Toothed plate through which a hand gear tilts a telescope and holds it. Angles are about the tilt axis, from the plate's zero line.

- It sits on a 40 mm register, under four M8 screws on an 84 mm circle at 30, 150, 210 and 330°.
- Pinion: module 2.5, 18 teeth, 16 mm wide, 135 mm from the axis. With the telescope upright the zero line is level and the pinion lies at 30°. From there the plate turns +70° and −90°.
- Stops: the tower has level ledges 34 mm below the axis, 48 to 85 mm out on both sides. Steel pins of 16 mm in the plate must land on them at the ends of travel.
- A 12 mm steel tail is welded to the edge at 205°.
- Torque: 150 N m. Runs bare, indoors and outdoors. Two a year.
- Axial room: 24 mm.

A centre distance of 135 mm with an 18-tooth pinion of module 2.5 makes this a 90-tooth gear of 225 mm pitch diameter. Contact travels from −40° to 120°, so teeth are needed only there. They run from −46° to 126°.

The tooth force is 150/0.1125 = 1,330 N. On 12 mm of thickness that is roughly 100 MPa at the root, which suits 42CrMo4. The outline is laser-cut, the screw holes drilled, the register bored, the pin holes reamed and the teeth hobbed; blackening gives the bare steel some protection as long as it is kept oiled. This steel must be preheated before the tail is welded on, the price of strong teeth.

Away from the teeth the plate is a 200 mm disc, which gives the tail a round edge to meet and leaves at least 12 mm of metal outside the pin holes.

The pins stand at 80 mm radius. One touches its ledge when it is asin(26/80) = 19° below level, which puts them at 129° and 71°. Their holes are 0.03 mm under size, for a press fit.

The model, in CadQuery:

```python
"""Tilt sector."""

import math
import cadquery as cq

AXIS_HEIGHT = 740                                   # of the tilt axis, above the floor
TILT_BACK, TILT_FORWARD = 90, 70                    # from stop pin to stop pin
CLEARANCE = {3: 3.4, 4: 4.5, 5: 5.5, 6: 6.6, 8: 9, 10: 11}
PRESS = 0.03
TOWER_TOP = 692
TILT_REGISTER = 40
TILT_PCD = 84
TILT_SCREW_ANGLES = (30, 150, 210, 330)
BLOCK_FOOT = 14
BLOCK_DROP = AXIS_HEIGHT - TOWER_TOP
TILT_MODULE = 2.5
TILT_SECTOR_TEETH = 90
TILT_BACKLASH = 0.15
TILT_GEAR_ANGLE = 30                                # of the pinion, from the zero line (+X), with the telescope upright
SECTOR_T, SECTOR_HUB, SECTOR_OVERRUN = 12, 200, 7
STOP_PIN, STOP_PIN_R = (16, 32), 80
STOP_DIP = math.degrees(math.asin((BLOCK_DROP - BLOCK_FOOT - STOP_PIN[0] / 2) / STOP_PIN_R))
STOP_ANGLES = (180 + STOP_DIP - TILT_FORWARD, TILT_BACK - STOP_DIP)


def polar(radius, angle):
    return radius * math.cos(math.radians(angle)), radius * math.sin(math.radians(angle))


CENTRE = [(0, 0)]


def tip_diameter(module, teeth):
    return module * (teeth + 2)


def tooth_gap(module, teeth, backlash):
    """The outline of the gap that a 20 degree hob leaves, on +X."""
    radius, angle, tip = module * teeth / 2, math.radians(20), 0.38 * module
    depth, half = 1.25 * module - tip, math.pi * module / 4 + backlash / 2
    corner = half - depth * math.tan(angle) - tip / math.cos(angle)

    def cut_by(reach, slope, rolled):
        x, y = reach * math.cos(slope), radius - reach * math.sin(slope)
        return math.hypot(x, y), math.degrees(math.atan2(x, y) - rolled / radius)

    flank = [cut_by(depth / math.sin(s) + tip, s, depth / math.tan(s) - corner) for s in map(math.radians, (90, 62, 42, 28))]
    past_tip = radius * math.sin(angle) - math.sqrt((radius + 1.2 * module) ** 2 - (radius * math.cos(angle)) ** 2)
    flank += [cut_by(reach, angle, reach / math.cos(angle) - half) for reach in (1.5 * module, 0.7 * module, 0, past_tip / 2, past_tip)]
    left, right = ([polar(r, way * a) for r, a in flank] for way in (1, -1))
    return (
        cq.Workplane("XY")
        .moveTo(*left[0])
        .spline(left[1:], includeCurrent=True)
        .lineTo(left[-1][0] + module / 4, 0)
        .lineTo(*right[-1])
        .spline(right[-2::-1], includeCurrent=True)
        .close()
    )


def cut_teeth(part, module, teeth, backlash, height, gaps):
    """Cut the gaps, the one numbered 0 on +X; gaps: which ones."""
    gap = tooth_gap(module, teeth, backlash).extrude(height).val()
    return part.cut(cq.Compound.makeCompound(
        [gap.rotate(cq.Vector(0, 0, 0), cq.Vector(0, 0, 1), 360 * k / teeth) for k in gaps]
    ))


TILT_SCREWS = [polar(TILT_PCD / 2, a) for a in TILT_SCREW_ANGLES]
SECTOR_ENDS = (TILT_GEAR_ANGLE - TILT_FORWARD - SECTOR_OVERRUN, TILT_GEAR_ANGLE + TILT_BACK + SECTOR_OVERRUN)
STOP_PINS = [polar(STOP_PIN_R, a) for a in STOP_ANGLES]


def tooth_centre(angle, teeth):
    """The middle of the tooth nearest to that angle."""
    return (math.floor(angle * teeth / 360) + 0.5) * 360 / teeth


def gaps_between(start, end, teeth):
    return range(math.ceil(start * teeth / 360), math.floor(end * teeth / 360) + 1)


def tilt_sector_blank(start, end):
    tip = tip_diameter(TILT_MODULE, TILT_SECTOR_TEETH) / 2
    hub = cq.Workplane("XY").circle(SECTOR_HUB / 2).extrude(SECTOR_T)
    return (
        cq.Workplane("XY")
        .moveTo(*polar(tip, start))
        .threePointArc(polar(tip, (start + end) / 2), polar(tip, end))
        .lineTo(0, 0)
        .close()
        .extrude(SECTOR_T)
        .union(hub)
        .pushPoints(CENTRE).circle(TILT_REGISTER / 2).cutBlind(SECTOR_T)
        .pushPoints(TILT_SCREWS).circle(CLEARANCE[8] / 2).cutBlind(SECTOR_T)
        .pushPoints(STOP_PINS).circle((STOP_PIN[0] - PRESS) / 2).cutBlind(SECTOR_T)
    )


def make_tilt_sector():
    start, end = (tooth_centre(a, TILT_SECTOR_TEETH) for a in SECTOR_ENDS)
    gaps = gaps_between(start, end, TILT_SECTOR_TEETH)
    return cut_teeth(tilt_sector_blank(start, end), TILT_MODULE, TILT_SECTOR_TEETH, TILT_BACKLASH, SECTOR_T, gaps)


result = make_tilt_sector()
```
